- Holds the foot of a small access door on a boat's power box, so that only the door's top edge needs screws. One per boat, 200 a year.
- Datum: the lower edge of the box's opening, and the wall's outer face.
- Opening: 290 wide and 80 high, with 10 mm corners. The wall is 2 thick.
- Door: 4 mm aluminium. When shut, its inner face stands 4 off the wall, on a foam seal.
- The seal pushes the door's foot outward with about 100 N.
- The door is offered up about 6 high, pushed in, then lowered until it catches.
- Nothing may show or leak on the door's outside.
- Inside the box it is dry.

From the door's inner face to the back of the wall is 4 + 2 = 6 mm, so the hook is a strip with a 6 mm step. An 18 mm seat is welded to the door, a slope leads inward, and a 14 mm tongue lies flat behind the wall. Welding leaves no hole in the door.

The tongue reaches 5 mm below the opening's edge. That is enough to catch, and lifting the door by 6 mm frees it.

One wide hook holds the seal more evenly than two small ones. I make it 240 mm wide, inside the 270 mm of straight edge between the opening's corners. In 2 mm 5052 it is easily strong enough: 100 N on a lever of about 24 mm gives 15 MPa over that width. The slope is shallow, 6 mm in 12, so two gentle bends form it.

The part in build123d (millimetres):

```python
"""Door hook. Welded inside the door; y = 0 is the tip of its tongue, 5 below the opening's lower edge, and z = 0 is the door's
inner face, 4 outside the wall's outer face. y points up, and z out of the box."""

import math
from build123d import *

DOWN = (0, 0, -1)
SHEET = 2
HATCH_GAP = 4
DOOR_HOOK = (240, 18, 14)
CORNER_GAP = 0.25


def outline(corners, inset=0):
    """A polygon of (u, v) or (u, v, corner radius), drawn inset inside those corners."""
    with BuildSketch(mode=Mode.PRIVATE) as sketch:
        points = [corner[:2] for corner in corners]
        turning = sum(a[0] * b[1] - a[1] * b[0] for a, b in zip(points, points[1:] + points[:1]))
        Polygon(*(points if turning > 0 else points[::-1]), align=None)
        for u, v, *radius in corners:
            if any(radius):
                fillet(sketch.vertices().sort_by_distance((u, v, 0))[0], radius[0])
        if inset:
            offset(amount=-inset)
    return sketch.sketch


def across(points):
    """An outline that is symmetric about the centre plane x = 0, from its half at positive x."""
    return [*points, *[(-x, *rest) for x, *rest in reversed(points)]]


def strip(stations):
    """The facets of a strip through stations (half width, y, z), symmetric about the centre plane."""
    return [across([a, b]) for a, b in zip(stations, stations[1:])]


def in_plane(plane, point):
    return tuple(plane.to_local_coords(point))[:2]


def folded(facets, thickness, outward, radii=None, raked=False):
    """Bent sheet. Facets are polygons of (x, y, z) or (x, y, z, corner radius) on one face of the sheet, and the metal
    lies on the side of the first that outward names. Each later facet shares an edge with an earlier one: that is
    its bend, with an inside radius of one thickness unless radii gives another for the facet's number.
    A bend ends square, or if raked follows the edges of its two facets."""
    corners = [[Vector(point[:3]) for point in facet] for facet in facets]
    sides = [list(zip(points, points[1:] + points[:1])) for points in corners]
    winding = [sum((a.cross(b) for a, b in edges), Vector()).normalized() for edges in sides]
    normals, bends = [winding[0] * math.copysign(1, winding[0].dot(Vector(outward)))], []
    for child in range(1, len(facets)):
        parent, a, b, same = next((k, a, b, a == c) for k in range(child) for a, b in sides[k] for c, d in sides[child] if (a, b) in ((c, d), (d, c)))
        normals.append(winding[child] * (winding[parent].dot(normals[parent]) * (-1 if same else 1)))
        along = (b - a).normalized()
        into = {parent: winding[parent].cross(along), child: winding[child].cross(along) * (1 if same else -1)}
        radius = (radii or {}).get(child, thickness)
        arm = radius + thickness if into[child].dot(normals[parent]) > 0 else -radius
        angle = normals[parent].get_angle(normals[child])
        bends.append((parent, child, a, b, along, into, arm, angle, abs(arm) * math.tan(math.radians(angle / 2))))
    flats = []
    for k, facet in enumerate(facets):
        plane = Plane(corners[k][0], z_dir=normals[k])
        with BuildSketch(plane, mode=Mode.PRIVATE) as flat:
            add(outline([(*in_plane(plane, p), *point[3:]) for p, point in zip(corners[k], facet)]))
            for a, b in sides[k]:  # room for each bend, and a gap where two flanges close a corner
                setback = next((bend[-1] for bend in bends if (a, b) in (bend[2:4], bend[3:1:-1])), CORNER_GAP)
                if sum((a, b) in edges or (b, a) in edges for edges in sides) == 2:
                    along = (b - a).normalized() * 4 * setback
                    inward = winding[k].cross(along).normalized()
                    add(outline([in_plane(plane, p) for p in (a - along - inward, b + along - inward, b + along + inward * setback, a - along + inward * setback)]), mode=Mode.SUBTRACT)
            for corner in corners[k]:  # a round relief where two bends meet
                setbacks = [bend[-1] for bend in bends if corner in bend[2:4]]
                if len(setbacks) > 1:
                    with Locations(in_plane(plane, corner)):
                        Circle(1.5 * max(setbacks) + thickness / 2, mode=Mode.SUBTRACT)
        flats.append(flat.sketch.face())
    with BuildPart(mode=Mode.PRIVATE) as sheet:
        for flat, normal in zip(flats, normals):
            extrude(flat, amount=thickness, dir=normal)
        for parent, child, a, _, along, into, arm, angle, setback in bends:
            spans = [[(Vector(v) - a).dot(along) for v in flats[k].vertices() if abs((Vector(v) - a).dot(into[k]) - setback) < 1e-4] for k in into]
            reach = (min(map(min, spans)) - thickness, max(map(max, spans)) + thickness) if raked else (max(map(min, spans)), min(map(max, spans)))
            start, end = (a + into[parent] * setback + along * s for s in reach)
            metal = normals[parent] * thickness
            bend = revolve(Face(Wire.make_polygon([start, end, end + metal, start + metal])), Axis(start + normals[parent] * arm, normals[parent].cross(normals[child])), angle,
                           mode=Mode.PRIVATE)
            for pick, inward in ((min, along), (max, -along)) if raked else ():
                near, far = (a + into[k] * setback + along * pick(span) for k, span in zip(into, spans))
                square = (far - near).cross(normals[parent] + normals[child])
                bend = bend.split(Plane(near, z_dir=square * square.dot(inward)))
            add(bend)
    return sheet.part


(width, seat, tongue), step = DOOR_HOOK, HATCH_GAP + SHEET
stations = [(tongue + 2 * step + seat, 0), (tongue + 2 * step, 0), (tongue, -step), (0, -step)]
with BuildPart() as hook:
    add(folded(strip([(width / 2, y, z) for y, z in stations]), SHEET, DOWN))

result = hook.part
```
